A hollow shaft has to turn a square rod that slides through it. This bush sits in the shaft and passes the torque on.

- Rod: chromed steel, 10.03 mm across flats, corners on a 13.43 mm circle. It slides 50 mm at up to 500 mm/s.
- Torque: 0.8 N m while sliding, 13.3 N m while standing, both ways.
- Seat in the shaft, measured from its front mouth: a round bore of 19.5 mm, 10 mm deep, whose first 0.8 mm narrows from 20 mm as a lead-in, then a square socket of 16.1 mm with corners on 18.6 mm, 14 mm deep, open to the rear through a 14 mm bore.
- A soft seal lies on the bush's front face and is clocked by two pegs of 1.5 mm, 2 mm long and tapering to 1.1 mm at their tips, at 7.5 mm above and below the axis.
- It gets no oil after assembly and must be replaceable. -10 to 60 °C; 1,500 a year.

With no oil supply, the bush must bring its own: sintered bronze, whose pores hold oil. Pressing also makes a square hole and a square shank at no extra cost, where a solid bush would need broaching from the start.

It uses the whole 24 mm of the seat. With flats 4.46 mm to each side of their middle, the edge pressure is 3T / (4 x 24 x 4.46²): 1.3 MPa sliding and 21 MPa standing. The hole is 10.08 mm, which leaves the rod 0.05 mm of play.

The 16 mm shank enters its socket with 0.1 mm of play and clocks the bush before the collar meets its bore. The collar, 19.55 mm, is then pressed home and centres the bush. To replace the bush, a drift through the rear bore pushes on the shank's end. Lead-ins at the shank's end and at the hole's front end in small flats, because a punch can't have a knife edge. Two tapered holes, 2.5 mm deep, take the pegs.

The part in build123d (millimetres):

```python
"""Square bush. z = 0 is the shank's rear end; the front face, at the seat's mouth, is at z = 24.
stock is left on the collar and in the square hole for sizing; at 0 the bush is finished."""

from build123d import *

BUSH_GRIP = 0.05
SQUARE = 10
SQUARE_ROUND = 13.4
BUSH_LENGTH = 24
BUSH_COLLAR = 10
BUSH_D = 19.5
BUSH_EDGE, BUSH_LAND = 0.3, 0.15  # each lead-in ends in a flat for the punch
SHANK = 16
SHANK_ROUND = 18.5
BUSH_PLAY = 0.08  # it is pressed in on a mandrel of this size; 0.05 on the plated rod
PEGS, PEG_D, PEG_LENGTH = [(0, 7.5), (0, -7.5)], 1.5, 2
UP = (Align.CENTER, Align.CENTER, Align.MIN)
DOWN = (Align.CENTER, Align.CENTER, Align.MAX)


def front_face(z):
    return Plane.XY.offset(z)


def square(flats, corners):
    """The sketch of a square whose corners lie on a circle."""
    with BuildSketch() as sketch:
        Rectangle(flats, flats)
        Circle(corners / 2, mode=Mode.INTERSECT)
    return sketch.sketch


def rod_square(grow=0.0):
    return square(SQUARE + grow, SQUARE_ROUND + grow)


def shank_square(grow=0.0):
    return square(SHANK + grow, SHANK_ROUND + grow)


stock = 0.0

collar, shank = BUSH_D + BUSH_GRIP + 2 * stock, BUSH_LENGTH - BUSH_COLLAR
with BuildPart() as bush:
    with BuildSketch(front_face(BUSH_EDGE)):
        add(shank_square())
    extrude(amount=shank - BUSH_EDGE)
    with BuildSketch(front_face(BUSH_EDGE)):
        add(shank_square(-2 * BUSH_LAND))
    extrude(amount=-BUSH_EDGE, taper=45)
    with Locations(front_face(shank)):
        Cylinder(collar / 2, BUSH_COLLAR, align=UP)
    extrude(rod_square(BUSH_PLAY - stock), BUSH_LENGTH, dir=(0, 0, 1), mode=Mode.SUBTRACT)
    with BuildSketch(front_face(BUSH_LENGTH)):
        add(rod_square(BUSH_PLAY + 2 * (BUSH_EDGE + BUSH_LAND)))
    extrude(amount=-BUSH_EDGE, taper=45, mode=Mode.SUBTRACT)
    with Locations(front_face(BUSH_LENGTH)), Locations(*PEGS):
        Cone(PEG_D / 2 - 0.25, PEG_D / 2, PEG_LENGTH + 0.5, align=DOWN, mode=Mode.SUBTRACT)

result = bush.part
```
